In a robot arm's elbow, this link turns the load path and the cables through 90°, from the elbow drive to the forearm. The datum is the drive's joint face on its axis, z pointing into the drive. The drive's 67.98 mm spigot reaches 9 mm down from z = 0, with fifteen M3 threads at 22.5° pitch and a 3 mm clocking pin towards +x. The forearm's axis runs along +x at z = -49; its collar seats at x = 52, and its 58.02 mm spigot reaches 8.7 mm back, with eleven M3 threads at 30° pitch and a pin towards +z. All threads lie 4.5 mm from their joint face. Rubber bands of 75 and 65 mm bore, 8.9 mm wide with an inner bead, cover the screws. Five loose leads pass through. The tool can load the forearm end with 75 N m of bending. The yearly need is 500, for IP54 surroundings.

A plain cutter can't follow a curved hollow from its ends, so I sand cast it in A356 round one core. Both sockets are then milled, bored and drilled in the casting, and the outside is painted.

The body shrinks evenly from 79.5 to 69.5 mm across, with a slight swell in mid-turn. Its cast wall is 4.5 mm. The hollow narrows under each socket to a 4 mm ledge, and leaves openings of 60 and 50 mm for the leads.

Each socket has a 4 mm neck wall, countersunk screw holes, a slot for the pin and a groove for the band's bead. The forearm neck is the weakest place. With its screw holes taken off, 75,000 N mm over about 8,700 mm³ gives 9 MPa, so casting practice sets the wall, not strength.

The model, in FreeCAD:

```python
"""Elbow bend."""

import math
import FreeCAD as App
import Part
from FreeCAD import Vector

LEAD = 0.5
CLEAR = {3: 3.4}
SUNK_HEAD, SUNK_BY = 6.72, 0.15  # ISO 10642 M3, and how far it lies under the face
NECK, NECK_STEP, NECK_WALL, SOCKET_LEDGE = 9, 2, 4, 4
SLOT_WIDTH = 3.1
SLOT_DEPTH = 6.3
BRANCH_LESS = 0.5
BAND_GROOVE = 0.8
CAST_WALL, CAST_FILLET = 4.5, 2.2

X, Y, Z = Vector(1, 0, 0), Vector(0, 1, 0), Vector(0, 0, 1)


class Drive:
    """One size of joint."""

    def __init__(self, d, screws):
        self.d = d
        self.screws = screws  # places in a socket's ring of screws
        self.r = d / 2
        self.branch_r = (d - BRANCH_LESS) / 2
        self.neck_r = self.r - NECK_STEP
        self.socket_r = self.neck_r - NECK_WALL
        self.mouth_r = self.socket_r - SOCKET_LEDGE


ELBOW = Drive(d=80, screws=16)
WRIST = Drive(d=70, screws=8)
FORE_ROOT = Drive(d=WRIST.d, screws=12)  # the forearm's socket in the bend, which carries the elbow's moment
BEND_LEGS, BEND_SWELL = (49, 52), 1.8


def sin(degrees):
    return math.sin(math.radians(degrees))


def cos(degrees):
    return math.cos(math.radians(degrees))


def spaced(count, start=0):
    return [start + 360 * k / count for k in range(count)]


def placed(shape, place):
    return shape.transformed(place.toMatrix())


def turned(points):
    """The solid that a closed profile of (r, z) points sweeps about z."""
    profile = [Vector(r, 0, z) for r, z in points]
    face = Part.Face(Part.makePolygon(profile + profile[:1]))
    return face.revolve(Vector(0, 0, 0), Z, 360)


def sunk(d, head, depth):
    """A hole with a 90 degree countersink that is head across at z = 0."""
    return turned([(0, 1), (head / 2 + 1, 1), (d / 2, (d - head) / 2), (d / 2, -depth), (0, -depth)])


def radial(radius, angle, z):
    """A place on a round face, its z pointing outward."""
    turn = App.Placement(Vector(0, 0, 0), App.Rotation(Z, angle))
    return turn * App.Placement(Vector(radius, 0, z), App.Rotation(Y, 90))


def radial_angles(s):
    """The screws of a socket; the first place of the ring is the pin's."""
    return spaced(s.screws)[1:]


def socket(s):
    """What is cut from a casting for a socket that opens toward +z: band seat with its groove, bore, screw holes and the pin's slot."""
    floor, edge = s.neck_r - BAND_GROOVE, BAND_GROOVE - NECK
    room = turned([(0, 2), (0, -NECK), (s.socket_r, -NECK), (s.socket_r, -LEAD), (s.socket_r + LEAD, 0), (s.neck_r, 0),
                   (s.neck_r, edge), (floor, edge), (floor, -NECK), (s.r + 1, -NECK), (s.r + 1, 2)])
    hole = sunk(CLEAR[3], SUNK_HEAD, NECK_WALL + 1)
    holes = [placed(hole, radial(s.neck_r - SUNK_BY, a, -NECK / 2)) for a in radial_angles(s)]
    slot = Part.makeBox(NECK_WALL + 2, SLOT_WIDTH, 2 * SLOT_DEPTH,
                        Vector(s.neck_r - NECK_WALL - 1, -SLOT_WIDTH / 2, -SLOT_DEPTH))
    return room.multiFuse(holes + [slot]).removeSplitter()


BEND_SOCKET = App.Placement(Vector(BEND_LEGS[1], 0, -BEND_LEGS[0]), App.Rotation(Y, 90) * App.Rotation(Z, 180))


def bend_station(angle):
    """A place on the bend's centre line, its z pointing back to the elbow."""
    down, out = (leg - NECK for leg in BEND_LEGS)
    return App.Placement(Vector(out * (1 - cos(angle)), 0, -NECK - down * sin(angle)), App.Rotation(Y, -angle))


def bend_body(wall=0):
    """The quarter turn between the two sockets, or what lies a wall's thickness inside it."""
    rings = []
    for angle in range(0, 91, 15):
        swell = BEND_SWELL * sin(2 * angle) ** 2
        radius = ELBOW.branch_r + (WRIST.branch_r - ELBOW.branch_r) * angle / 90 + swell - wall
        ring = Part.Wire(Part.makeCircle(radius, Vector(-swell, 0, 0)))
        ring.Placement = bend_station(angle)
        rings.append(ring)
    return Part.makeLoft(rings, True, False, False, 8)


BEND_ENDS = ((ELBOW, App.Placement()), (FORE_ROOT, BEND_SOCKET))


def bend_room():
    """The bend's cored hollow, which narrows to a ledge under each socket"""
    ledge = -NECK - SOCKET_LEDGE
    size = 200
    between = Part.makeBox(size, size, size, Vector(BEND_LEGS[1] + ledge - size, -size / 2, ledge - size))
    room = bend_body(CAST_WALL).common(between)
    if room.ShapeType != "Solid":
        room = room.Solids[0]
    edges = [e for f in room.Faces if isinstance(f.Surface, Part.Plane) for e in f.Edges]
    room = room.makeFillet(CAST_FILLET, edges)
    mouths = [placed(Part.makeCylinder(s.mouth_r, SOCKET_LEDGE + 2, Vector(0, 0, ledge - 1)), place)
              for s, place in BEND_ENDS]
    return room.multiFuse(mouths).removeSplitter()


necks = [placed(Part.makeCylinder(s.neck_r, NECK, Vector(0, 0, -NECK)), place) for s, place in BEND_ENDS]
bend = bend_body().multiFuse(necks).removeSplitter()
bend = bend.cut(bend_room())
for s, place in BEND_ENDS:
    bend = bend.cut(placed(socket(s), place))

result = bend.removeSplitter()
Part.show(result)
```
